We need the fixed ring of a hand coffee grinder's conical burr pair, 30,000 a year. Heights are from its lower face, the outlet. It sits in a plastic pocket with a 25-degree seating cone, 36 mm across at height 0, a 33.5 mm bore above it, four keyways 4.3 mm wide out to 18.15 mm radius, and a roof at 16.3 mm. A clamping ring presses on its lower face outside 16.25 mm radius. The cone inside turns clockwise seen from above. Its cutting band is 4 mm high, 14.5 mm in radius at the outlet and narrows upward at 30 degrees to the axis; above that its crests run from 9.8 mm radius at 7 mm to 9 mm at 16 mm, between four deep flutes. Whole beans enter at the top, and the gap at the outlet, down to 0.2 mm, must decide the size of the grounds. Torque can reach 4 N m, and the part is rinsed and refitted by hand.

The ring has two jobs, cracking and sizing, so it has two sets of teeth. Twelve coarse teeth start at 13 mm tip radius at the top, 4 mm clear of the cone's crests, and close to 11.4 mm at 6 mm height. Below them 36 fine teeth cut the fragments. They are 1 mm deep at the top of their band and run out to 0.1 mm at the outlet, so the gap sizes the grounds and not the tooth spaces.

Hardened 420 stainless takes edges and rinsing, though it must be dried. Powder-injection moulding forms all the teeth at once, between two cores that meet where the bands join. The fine crests are moulded 0.2 mm proud and then ground, chucked by the seat, which makes them sharp and true to it.

Outside, the 25-degree cone centres the ring without play and lets go by itself. Four 4 mm keys take the torque, and they draw with 0.6 degrees of draft.

The model, in FreeCAD:

```python
"""Outer burr."""

import FreeCAD as App
import Part
from FreeCAD import Vector
from math import cos, degrees, radians, sin, tan

EDGE = 0.5
RING_D, BURR_H, OUTLET_R = 36, 16, 14.5
SEAT_H, SEAT_ANGLE = 3, 25  # the cone at the ring's foot, which centres it without play and lets go by itself
RING_KEYS, RING_KEY_W = 4, 4
BAND_H = 6
BAND_ANGLE = 30
RING_TEETH = 36
TOOTH_DEPTH = (0.1, 1)
TOOTH_TWIST = 6
TOOTH_FACE, GRIND = 30, 0.2  # the cutting face's angle to the radius, and what is ground off the crests to sharpen them
BREAKERS, BREAKER_TIP_R, BREAKER_ROOT_R, BREAKER_TWIST = 12, (11.4, 13), (13, 15.2), 3  # the ring's coarse teeth
DRAFT = 0.6
TAPER = tan(radians(DRAFT))
RING_R = RING_D / 2 - SEAT_H * tan(radians(SEAT_ANGLE))
ORIGIN, AXIS = Vector(0, 0, 0), Vector(0, 0, 1)


def prism(points, direction):
    """Solid swept from a closed polygon."""
    return Part.Face(Part.makePolygon(points + points[:1])).extrude(direction)


def key_bar(key_r, width, high):
    """Two opposite keys in one bar, with rounded corners and draft on all sides."""
    foot, top = EDGE / 2, EDGE / 2 - high * TAPER  # corner radii
    x, y = key_r - foot, width / 2 - foot  # corner centres
    along = prism([Vector(-x - foot, -y, 0), Vector(x + foot, -y, 0),
                   Vector(x + top, -y, high), Vector(-x - top, -y, high)], Vector(0, 2 * y, 0))
    across = prism([Vector(-x, -y - foot, 0), Vector(-x, y + foot, 0),
                    Vector(-x, y + top, high), Vector(-x, -y - top, high)], Vector(2 * x, 0, 0))
    corner = Part.makeCone(foot, top, high, ORIGIN, AXIS, 90)
    corners = [corner.rotated(ORIGIN, AXIS, k * 90).translated(Vector(cx, cy, 0))
               for k, (cx, cy) in enumerate(((x, y), (-x, y), (-x, -y), (x, -y)))]
    return along.multiFuse([across] + corners).removeSplitter()


def ring_form(play):
    """The outer burr's outside or, with play everywhere but at the seat, its pocket."""
    r, key_r, high = RING_R + play / 2, (RING_D + play) / 2, BURR_H + play
    keys = key_bar(key_r, RING_KEY_W + play, high)
    form = Part.makeCone(r, r - high * TAPER, high)
    for k in range(RING_KEYS // 2):
        form = form.fuse(keys.rotated(ORIGIN, AXIS, k * 360 / RING_KEYS)).removeSplitter()
    seat = Part.makeCone(RING_D / 2, RING_D / 2 - high * tan(radians(SEAT_ANGLE)), high)
    return form.fuse(seat).removeSplitter()


def teeth(z, count, crest_r, depth, turn, facing):
    """Saw-toothed section at height z; the cutting faces look anticlockwise in the ring (facing 1) and clockwise on the cone (-1)."""
    tooth = ((crest_r, 0), (crest_r + facing * depth, degrees(depth * tan(radians(TOOTH_FACE)) / crest_r)))
    polar = [(r, radians(facing * (turn + k * 360 / count + angle))) for k in range(count) for r, angle in tooth]
    points = [Vector(r * cos(a), r * sin(a), z) for r, a in polar][::facing]
    return Part.makePolygon(points + points[:1])


def crest(z):
    """The point (r, z) of the cone on which the ground crests of both burrs lie."""
    return OUTLET_R - z * tan(radians(BAND_ANGLE)), z


def fine_teeth(z, count, facing):
    """Section of a band as it is moulded, before its crests are ground."""
    share = z / BAND_H
    depth = TOOTH_DEPTH[0] + share * (TOOTH_DEPTH[1] - TOOTH_DEPTH[0])
    return teeth(z, count, crest(z)[0] - facing * GRIND, depth + GRIND, share * TOOTH_TWIST, facing)


def grinder():
    """Half of the grinding cone, parted along two opposite grooves so that no crest is divided."""
    groove = 2  # angle of a groove at z = 0
    sections = []
    for z, turn in ((0, 0), (BAND_H, TOOTH_TWIST)):
        points = [Vector(RING_D, 0, z), Vector(RING_D, RING_D, z), Vector(-RING_D, RING_D, z), Vector(-RING_D, 0, z)]
        sections.append(Part.makePolygon(points + points[:1]).rotated(ORIGIN, AXIS, groove + turn))
    return Part.makeCone(OUTLET_R, *crest(BAND_H)).common(Part.makeLoft(sections, True, True))


ground = True

coarse = [teeth(z, BREAKERS, tip_r, root_r - tip_r, TOOTH_TWIST + turn, 1)
          for z, tip_r, root_r, turn in zip((BAND_H, BURR_H), BREAKER_TIP_R, BREAKER_ROOT_R, (0, BREAKER_TWIST))]
burr = (
    ring_form(0)
    .cut(Part.makeLoft([fine_teeth(z, RING_TEETH, 1) for z in (0, BAND_H)], True, True))
    .cut(Part.makeLoft(coarse, True, True))
)
if ground:
    half = grinder()
    burr = burr.cut(half).cut(half.rotated(ORIGIN, AXIS, 180))

result = burr.removeSplitter()
Part.show(result)
```
